The stand under our palletizing robot has four upright legs of square steel tube, 150 x 150 x 6 mm with 12 mm outer corner radii. Their upper ends are open, and the hall is hosed down daily. I need the piece that shuts each leg for good, so that no water gets in from above. The leg has its own small vent lower down. Taking the tube's sawn end as datum, stay within 10 mm above it, because the gripper swings over the stand, and don't stand out past the tube's sides. It carries nothing except perhaps a fitter's boot. The stand is painted as one piece afterwards. We need 1,200 a year.

The cap only has to keep water out and survive a boot, so it is a flat square of S235 that is welded on all round. A plastic plug would be cheaper, but it works loose and lets water in behind the paint.

It measures 146 mm a side, 2 mm inside the tube all round. That step gives the weld a corner to lie in, and the bead doesn't stand out past the leg. The 10 mm corners follow the tube's 12 mm radius at the same 2 mm, so the step is even right round. The cap still rests on 4 mm of the 6 mm wall.

At 6 mm it is as thick as the tube, so both sides of the seam take the heat alike, and it stays under the 10 mm limit. It is laser-cut and tumbled, because paint pulls thin on a sharp edge. It needs no holes, since the leg vents itself.

The model, in CadQuery:

```python
"""Leg cap."""

import cadquery as cq

LEG = 150
LEG_CAP = 6
size = (LEG - 4, LEG - 4)
thick = LEG_CAP
corner = 10

result = (
    cq.Workplane("XY")
    .box(*size, thick, centered=(True, True, False))
    .edges("|Z")
    .fillet(corner)
)
```
